Where a robot's cable harness passes from the base column into a hollow neck behind it, it goes through a metal window that would chafe it. Design the edge protection. The window is 31 x 39 mm with 7 mm corner radii, and runs through two walls that lie face to face, 10 mm and 9 mm thick, 19 mm in all. The wrapped harness is 26.6 mm across, bends as it leaves the window, and then lies still. The protection goes in from the neck's side after the two walls are bolted together, by hand, and must not work its way out. The air is dry, with perhaps a trace of grease. We build 1,200 robots a year with one window each.

A soft sleeve that snaps into place needs no screws and covers both metal edges, so this is one NBR moulding.

Its wall is 1.5 mm, which leaves a 28 x 36 mm opening: 0.7 mm beside the harness on each side, and more in height, where the bundle sags. A flange 3 mm wide and 2 mm thick rests on the neck's wall. At the far end, 19 mm on, a bead stands out 0.8 mm and catches behind the second wall. It tapers over 2.5 mm to slightly less than the window, so that it leads itself in, and the thin wall folds inward while the bead passes.

The inner edge at the flange, where the harness bends away, is rounded 2.5 mm.

The part in CadQuery (millimetres):

```python
"""Window liner. Its flange rests on the neck's wall at z = 0, and its sleeve runs toward -z through both walls."""

import math
import cadquery as cq

COL_WALL = 9
LINER_WALL, LINER_FLANGE, LINER_BEAD, LINER_MOUTH = 1.5, (3, 2), (0.8, 2.5), 2.5  # rubber liner of the window; flange and bead: how far they stand out, and their length
TONGUE_T = 10
NECK_WINDOW = (31, 39)
WINDOW_R = 7
LINER_L = TONGUE_T + COL_WALL


def window_section(over):
    """The window's outline, grown by over."""
    return (
        cq.Sketch()
        .rect(NECK_WINDOW[0] + 2 * over, NECK_WINDOW[1] + 2 * over)
        .vertices()
        .fillet(WINDOW_R + over)
        .reset()
    )


(out, thick), (bead, nose) = LINER_FLANGE, LINER_BEAD
flange = cq.Workplane("XY").placeSketch(window_section(out)).extrude(thick)
sleeve = cq.Workplane("XY").placeSketch(window_section(0)).extrude(-LINER_L)
tip = (
    cq.Workplane("XY", origin=(0, 0, -LINER_L))
    .placeSketch(window_section(bead))
    .extrude(-nose, taper=math.degrees(math.atan2(1.5 * bead, nose)))
)
opening = cq.Workplane("XY").placeSketch(window_section(-LINER_WALL)).extrude(LINER_L + nose, both=True)

liner = flange.union(sleeve).union(tip).cut(opening)
mouth = liner.faces(">Z").val().innerWires()[0].Edges()
result = liner.newObject(mouth).fillet(LINER_MOUTH)
```
